Background: a winch has two slow steel spindles that run in aluminium castings. One plain bearing should serve all three places.

1. Journals are 11.92 mm across; play should be about 0.1 mm.
2. Seats are 16 mm holes.
3. Two seats carry the ends of the rope guide's screw, at 8 rpm. Each has a recess 24 mm wide and 1.5 mm deep in front, and the thinner casting leaves 5.5 mm behind it. The screw's shoulder stands 0.25 mm off the casting's face, and nothing may stand out at the back.
4. The third carries the foot of a hand-cranked worm. Its 18 mm shoulder runs 1.5 mm above the seat's face and presses down with 1.9 kN.
5. Lubrication is grease, or oil at assembly.
6. Three per winch, 900 a year.

All three places need a radial bearing and a thrust face, so the part is a flanged bush, turned from phosphor bronze bar in one clamping.

The bore is drawn at 12 mm, 0.08 mm over the journals, but pressing the bush in closes it by about 0.02 mm. That leaves only 0.06 mm of play, 0.04 mm short of the 0.1 mm asked: the bore must be changed to 12.04 mm before the part is made. The outside is 16.03 mm, a light press fit in the 16 mm holes. The sleeve is 5.5 mm long, so it ends flush with the back of the thinner casting.

The flange is 1.5 mm thick. It fills the recess level with the casting's face, and in the third seat it meets the worm's shoulder. At 22 mm it leaves 1 mm all round in the recess and covers the whole 18 mm shoulder. The thrust there acts on a ring from 12 to 18 mm: 1,900 N on 141 mm² is 13 MPa, moderate for bronze at hand speed.

CAD program (FreeCAD, mm):

```python
"""Bush."""

import FreeCAD as App
import Part
from FreeCAD import Vector

SPOT = 1.5
TIGHT = 0.03
BUSH_BORE = 12
BUSH_D = 16
BUSH_L = 5.5
BUSH_FLANGE = 22


body = Part.makeCylinder((BUSH_D + TIGHT) / 2, BUSH_L, Vector(0, 0, -BUSH_L))
flange = Part.makeCylinder(BUSH_FLANGE / 2, SPOT)
bore = Part.makeCylinder(BUSH_BORE / 2, BUSH_L + SPOT + 2, Vector(0, 0, -BUSH_L - 1))

result = body.fuse(flange).cut(bore).removeSplitter()
Part.show(result)
```
